Two of these hold a 0.7 kg canopy on a small helicopter, one standing out from each side, so 40 are made a year. Each starts at the outer face of a 2.5 mm side frame with a 5.5 mm hole, behind which a spacer offers an M5 thread, and ends in a silicone grommet of 4.7 mm bore and 7 mm length whose middle lies 96.5 mm from that face. In a hard landing at three times the weight, one post may have to carry the whole canopy, about 21 N across its end.

The weak place is the thread behind the frame. With 21 N at 99 mm, and no help from the shoulder, the M5 core sees 2,080 N mm on 6.4 mm³, or 325 MPa. Aluminium 6061 yields at about 275 MPa, so I take 7075-T6.

The post is turned from 8 mm bar. An 11 mm stud passes the frame and goes 8.5 mm into the spacer, and the 8 mm shoulder bears on the frame. The body keeps its full 8 mm for 93 mm, then drops to a 5 mm peg 12 mm long. The grommet is stretched over this peg and stops at the step, which sets the canopy's width. The peg stands 5 mm beyond the grommet. Anodising protects it outdoors.

CAD program (build123d, mm):

```python
"""Canopy post."""

from build123d import *

LEAD_IN = 0.3
POST_L = 105
POST_STUD = 11


def broken(section, size=LEAD_IN):
    """A turned section (radius, height; anticlockwise) with its square outer corners chamfered."""
    out = []
    for before, corner, after in zip(section[-1:] + section[:-1], section, section[1:] + section[:1]):
        a, b = Vector(before) - Vector(corner), Vector(after) - Vector(corner)
        square = abs(a.normalized().dot(b.normalized())) < 0.05 and b.cross(a).Z > 0
        if square and corner[0] > 0 and min(a.length, b.length) > 3 * size:
            out += [(corner[0] + v.X * size, corner[1] + v.Y * size) for v in (a.normalized(), b.normalized())]
        else:
            out.append(corner)
    return out


def steps(*pairs):
    """Points of a stepped contour from (diameter, from, to) lengths."""
    return [(d / 2, z) for d, start, end in pairs for z in (start, end)]


def turned(section, mode=Mode.ADD):
    with BuildSketch(Plane.XZ) as half:
        Polygon(*section, align=None)
    revolve(half.sketch, Axis.Z, mode=mode)


POST_SECTION = broken(steps((5, -POST_STUD, 0), (8, 0, POST_L - 12), (5, POST_L - 12, POST_L), (0, POST_L, -POST_STUD)))

with BuildPart() as post:
    turned(POST_SECTION)

result = post.part
```
